- Tilting wrist body of a welding robot; a hollow tool flange turns in it and a 28 mm cable passes through. Datum: where tilt and tool axes cross; x along the tool, y left.
- Tool bearing: 90 outside, x 68–81. Rear seal: 58 outside, x 50–54. Front cap: six M4 on 102, face x 83.
- Left, tilt reducer's output: 50 across, its end face seated at y 35, 2 deep in the cheek's face at y 37; six M5 on 19.
- Right, bearing carrier: face y −61, pilot 30, six M3 on 38. A cross shaft on the tilt axis ends in a 16 × 5 bearing at y −23.5 to −28.5.
- It drives, through mitre gears, a shaft parallel to x at y −42: bearings 26 × 8 at x 20–28 and 40–48, pinion at x 54.5–67.5. A 26 × 4 sealing cap closes its bore behind, at x −29 to −25.
- The fork around it leaves 63 each side, but 54 on the left within 44 of the tilt axis, where the reducer's fixed case, 63 across, comes in to y 39.
- Tilt torque 16.5 N m static, 43 peak. Hangs 2 m out, so mass matters.
- On top, two blind holes 3 × 3 for the mastering gauge: at x 0, y −46 and at x 76, y 0.
- Gears greased; IP65. 200 a year.

Two cheeks and a ring do the work, with the space between left to the cable. The cheeks stand 48 mm apart, 43 mm at the boss of the cross shaft's bearing, so the 28 mm cable can bend as the wrist tilts.

The housing is A356, sand cast in a package of cores: light at the end of a 2 m arm, and hollow where milling from solid would cut most of the metal away.

The left cheek is 13 mm thick, which gives the M5 screws 11 mm of thread under the reducer's pilot. The right cheek is deeper, because it encloses the mitre gears and the parallel shaft. Round the shaft's 26 mm bearings it leaves 4 mm on the outside, but only 2.5 mm toward the ring's bore, and 1.5 mm at one point between the front bearing's seat and the rear seal's. Behind, a 33 mm boss leaves 3.5 mm round the bore's mouth.

The ring is 104 mm across. Round the tool bearing it becomes a rounded hexagon, 7.7 mm thick at the flats, whose corners take the six cap screws and stay 3.5 mm inside the fork. The bearing and rear seal seats both open forward and can be bored in one setting. Each gear room has a grease port above and one below.

The part in FreeCAD (millimetres):

```python
"""Wrist housing."""

import math
import FreeCAD as App
import Part
from FreeCAD import Vector

PITCH = {3: 0.5, 4: 0.7, 5: 0.8, 6: 1, 8: 1.25, 10: 1.5, 12: 1.75, 16: 2}
CORE_HOLE = {3: 2.5, 4: 3.3, 5: 4.2, 6: 5, 8: 6.8, 10: 8.5, 12: 10.2, 16: 14}
PLAY = 0.04
LIGHT_FIT = 0.008  # of ball bearings: k5 journals and N7 seats
LEAD_IN = (0.4, 0.4)


def toward(way, at=(0, 0, 0)):
    """A place whose z points that way."""
    z = Vector(*[(way[1] == a) * (1 if way[0] == "+" else -1) for a in "XYZ"])
    x = Vector(0, 1, 0) if way[1] == "X" else Vector(1, 0, 0)
    return App.Placement(Vector(*at), App.Rotation(x, z.cross(x), z, "ZXY"))


def polar(radius, angle):
    return radius * math.cos(math.radians(angle)), radius * math.sin(math.radians(angle))


def ring(circle, angles, z=0):
    """Places on a circle of that diameter: a count, or a list of angles."""
    if not isinstance(angles, list):
        angles = [360 * (k + 0.5) / angles for k in range(angles)]
    return [App.Placement(Vector(*polar(circle / 2, a), z), App.Rotation()) for a in angles]


def rod(d, start, end, place=App.Placement()):
    cylinder = Part.makeCylinder(d / 2, abs(end - start), Vector(0, 0, min(start, end)))
    return cylinder.transformed(place.toMatrix())


def drilled(d, deep, place, above=0):
    """A blind hole down from a place, which ends in the drill's point."""
    point = Part.makeCone(d / 2, 0, 0.3 * d, Vector(0, 0, -deep), Vector(0, 0, -1))
    return [rod(d, -deep, above, place), point.transformed(place.toMatrix())]


def tapped(place, m, length, grip, seats, through=0):
    """Threaded holes for a set of screws. A seat lies under a head, its z points out of the work; grip: from there to the thread."""
    depth = math.ceil(length - grip + 1.5 * PITCH[m])
    end = -grip - (through or depth)
    holes = [rod(m, end, -grip, place * s) for s in seats]
    if not through:
        holes += [rod(CORE_HOLE[m], end - 3 * PITCH[m], end, place * s) for s in seats]
    return holes


def hull(circles, grow=0):
    """The outline round circles (x, y, r), counter-clockwise."""
    outs, arcs, edges = [], [], []
    for (ax, ay, ra), (bx, by, rb) in zip(circles, circles[1:] + circles[:1]):
        heading = math.atan2(by - ay, bx - ax) + math.asin((ra - rb) / math.hypot(bx - ax, by - ay))
        outs.append(math.degrees(heading) - 90)
    for k, (x, y, r) in enumerate(circles):
        before, after = outs[k - 1], outs[k]
        middle = before + (after - before) % 360 / 2
        arcs.append([Vector(x, y, 0) + Vector(*polar(r + grow, a), 0) for a in (before, middle, after)])
    for arc, following in zip(arcs, arcs[1:] + arcs[:1]):
        edges.append(Part.Arc(*arc).toShape())
        edges.append(Part.LineSegment(arc[2], following[0]).toShape())
    return Part.Face(Part.Wire(edges))


def prism(face, start, end, place=App.Placement()):
    solid = face.translated(Vector(0, 0, start)).extrude(Vector(0, 0, end - start))
    return solid.transformed(place.toMatrix())


def seat(d, mouth, floor, place=App.Placement(), lead=LEAD_IN):
    """The room of a bore with a lead-in at its mouth."""
    way = 1 if floor > mouth else -1
    cone = Part.makeCone(d / 2 + lead[0], d / 2, lead[1], Vector(0, 0, mouth), Vector(0, 0, way))
    return [cone.transformed(place.toMatrix()), rod(d, mouth + lead[1] * way, floor, place)]


SIDE = toward("-Y")  # a view from the robot's right: x forward, y up, z out to the right
ALONG = toward("+X")  # a view from ahead: x to the left, y up, z forward
LEFT = toward("+Y")
CHEEK_IN, LEFT_CHEEK_Y, RIGHT_CHEEK_Y, LAYSHAFT_Y = 24, 37, 61, -42
J5_OUTPUT_D = 50
J5_CUP = (44, 47, 68.5)
J5_OUTPUT_BOLTS = (5, 20, 12, ring(19, 6, J5_CUP[1]))
RING_D, RING_X, LOBE_R = 104, (43, 83), 51
HEXAGON = [(*polar(LOBE_R, 60 * k), 7.5) for k in range(6)]
CAP_BOLTS = (4, 12, 4, ring(2 * LOBE_R, [60 * k for k in range(6)], RING_X[1] + 4))
ROLLER_BEARING = (60, 90, 68, 81)  # bore, outside, from, to
REAR_SEAL, REAR_SEAL_X = (50, 58, 4), 50
LAY = toward("+X", (0, LAYSHAFT_Y, 0))
SHIM = 0.5
LAY_FLOOR_X, PINION_ROOM = 48 + SHIM, (18, 68.5)
TRUNNION = (30 - PLAY, 56, RIGHT_CHEEK_Y)
TRUNNION_BOLTS = (3, 20, 12, ring(38, [a + b for a in (90, 270) for b in (-35, 0, 35)], 73))
MITRE_ROOM = (27, 38)
INNER_BEARING_Y = 23.5
INNER_BOSS = (26, 19)
J6_PORT_D = 6
J6_PORTS = [toward(way, (x, y, side * z)) for side, way in ((1, "+Z"), (-1, "-Z")) for x, y, z in ((12, -35, 24), (60, 0, RING_D / 2 - 0.5))]
ZERO_HOLE = (3, 3)
ZERO_HOLES = [toward("+Z", (0, -46, 27)), toward("+Z", (76, 0, 52.5))]


def wrist_body():
    disc = rod(RING_D, RING_X[0], 72, ALONG)
    disc = disc.makeFillet(9, [e for e in disc.Edges if e.BoundBox.XMax < RING_X[0] + 1])
    body = disc.fuse([
        prism(hull(HEXAGON, 1), 68, RING_X[1], ALONG),
        prism(hull([(0, 0, 32), (50, -26, 6), (50, 26, 6)]), -CHEEK_IN, -LEFT_CHEEK_Y, SIDE),
        prism(hull([(0, 0, 27), (67, -13, 6), (67, 13, 6)]), CHEEK_IN, RIGHT_CHEEK_Y - 2, SIDE),
        rod(52, CHEEK_IN + 2, RIGHT_CHEEK_Y, SIDE),
        rod(33, -29, 0, LAY),
        rod(*INNER_BOSS, CHEEK_IN + 2, SIDE),
    ])
    return body.removeSplitter()


_, outside, start, _ = ROLLER_BEARING
housing = wrist_body()
housing = housing.cut([*seat(outside, RING_X[1], start, ALONG), rod(78, REAR_SEAL_X + REAR_SEAL[2], start, ALONG), *tapped(ALONG, *CAP_BOLTS)])
housing = housing.cut([*seat(REAR_SEAL[1], REAR_SEAL_X + REAR_SEAL[2], REAR_SEAL_X, ALONG), rod(53, RING_X[0], REAR_SEAL_X, ALONG)])
housing = housing.cut([*seat(26 - LIGHT_FIT, -29, LAY_FLOOR_X, LAY), rod(PINION_ROOM[0], LAY_FLOOR_X, PINION_ROOM[1], LAY)])  # two 6000 bearings, and the pinion's room
housing = housing.cut([*seat(TRUNNION[0] + PLAY, RIGHT_CHEEK_Y, TRUNNION[1] - 0.5, SIDE), rod(*MITRE_ROOM, 56, SIDE), *tapped(SIDE, *TRUNNION_BOLTS)])
housing = housing.cut([rod(16 - LIGHT_FIT, INNER_BEARING_Y, MITRE_ROOM[1], SIDE), rod(13, INNER_BEARING_Y - 1, INNER_BEARING_Y, SIDE)])
housing = housing.cut([rod(J6_PORT_D, -20, 4, p) for p in J6_PORTS] + [s for p in ZERO_HOLES for s in drilled(*ZERO_HOLE, p, 2)])
housing = housing.cut([*seat(J5_OUTPUT_D, LEFT_CHEEK_Y, LEFT_CHEEK_Y - 2, LEFT), *tapped(LEFT, *J5_OUTPUT_BOLTS, through=11)])

result = housing.removeSplitter()
Part.show(result)
```
